Fixed on the end of a motor shaft 3.99 mm in diameter, this gear drives the first stage of a planetary gearbox at 6,750 rpm with up to 57 mNm. It meshes with three acetal planets of 19 teeth, module 0.5, 20 degrees pressure angle and -0.1 profile shift, which are 5 mm wide and 6.93 mm off the axis, in a 46-tooth ring that must give a ratio of 6.75. Behind the planets it passes through a washer of 10.4 mm bore. The shaft's end, chamfered 0.6 mm, is 7.5 mm behind the planets' front faces, and the next part on the shaft is 17.3 mm behind them; yearly need is 20,000.

A ratio of 6.75 in a 46-tooth ring fixes 8 teeth. Their root circle is only 3.25 mm across, so a 4 mm shaft cannot pass through them. The teeth therefore stand in front of a separate hub with a blind bore.

The hub is 9 mm across and clears the washer by 0.7 mm all round. The bore is 6.5 mm deep and its floor stops on the shaft's end, which sets the pinion's depth without a gauge. Two millimetres of solid metal remain between floor and teeth.

The piece is sintered steel, pressed with its teeth and then hardened for the speed. The bore is honed to 3.975 mm, a press fit of 0.015 mm that needs no key for 57 mNm. Tooth load is low, 57 / (3 x 2.05) = 9 N per mesh. The tooth tips have a 0.3 mm lead-in, because the pinion enters standing planets blind.

The model, in CadQuery:

```python
"""Pinion. z runs toward the motor from the teeth's front end, which stands 0.5 mm behind the planets' front faces."""

from math import acos, cos, degrees, pi, radians, sin, tan
import cadquery as cq

LEAD_IN = 0.3
PUNCH_LAND = 0.15
MODULE = 0.5
PRESSURE_ANGLE = 20
THINNING = 0.03
FAST_SUN = (8, 0.5, 5.3)
IN_FACE = 5
PINION_HUB_D, PINION_L, PINION_FLOOR, PINION_BLEND = 9, 13.5, 7, 0.5  # the bore's floor stops on the rotor shaft's end
PINION_PRESS = 0.015  # honed on ground
SMALL_BORE = 4
SPINDLE_D = SMALL_BORE - 0.01


def polar(radius, angle):
    return radius * cos(radians(angle)), radius * sin(radians(angle))


def tooth_lead_in(tip_d, land):
    """What a chamfer takes off the ends of teeth that rise from z = 0; a pressed one ends in a land."""
    foot, beyond = tip_d - 2 * land, tip_d + 2
    return (
        cq.Workplane("XZ")
        .polyline([(foot / 2 - LEAD_IN, 0), (foot / 2, LEAD_IN), (beyond / 2, LEAD_IN), (beyond / 2, 0)])
        .close()
        .revolve(360, (0, 0, 0), (0, 1, 0))
    )


def toothed(teeth, shift, tip_d):
    """Involute outline with rounded roots and a tooth on +x."""
    alpha, pitch_r = radians(PRESSURE_ANGLE), MODULE * teeth / 2
    base_r, tip_r = pitch_r * cos(alpha), tip_d / 2
    root_r = pitch_r - MODULE * (1.25 - shift)
    foot_r = root_r + 0.2 * MODULE
    thickness = MODULE * (pi / 2 + 2 * shift * tan(alpha)) - THINNING

    def half_angle(r):
        roll = acos(min(base_r / r, 1))
        return degrees(thickness / (2 * pitch_r) + tan(alpha) - alpha - tan(roll) + roll)

    radii = [base_r + (tip_r - base_r) * k / 4 for k in range(5)]
    pitch, foot_angle = 360 / teeth, half_angle(foot_r)
    outline = cq.Workplane("XY").moveTo(*polar(foot_r, -foot_angle))
    for k in range(teeth):
        mid = pitch * k
        rising = [polar(r, mid - half_angle(r)) for r in radii]
        falling = [polar(r, mid + half_angle(r)) for r in reversed(radii)]
        outline = (
            outline.lineTo(*rising[0])
            .spline(rising[1:], includeCurrent=True)
            .threePointArc(polar(tip_r, mid), falling[0])
            .spline(falling[1:], includeCurrent=True)
            .lineTo(*polar(foot_r, mid + foot_angle))
            .threePointArc(polar(root_r, mid + pitch / 2), polar(foot_r, mid + pitch - foot_angle))
        )
    return outline.close()


bore = SPINDLE_D - PINION_PRESS

mouth = SMALL_BORE + 2 * LEAD_IN
hub = (
    cq.Workplane("XZ")
    .moveTo(0, IN_FACE)
    .lineTo(PINION_HUB_D / 2, IN_FACE)
    .lineTo(PINION_HUB_D / 2, PINION_L)
    .lineTo(mouth / 2, PINION_L)
    .lineTo(bore / 2, PINION_L - (mouth - bore) / 2)
    .lineTo(bore / 2, PINION_FLOOR + PINION_BLEND)
    .tangentArcPoint((bore / 2 - PINION_BLEND, PINION_FLOOR), relative=False)
    .lineTo(0, PINION_FLOOR)
    .close()
    .revolve(360, (0, 0, 0), (0, 1, 0))
)

result = (
    toothed(*FAST_SUN)
    .extrude(IN_FACE)
    .cut(tooth_lead_in(FAST_SUN[2], PUNCH_LAND))
    .union(hub)
)
```
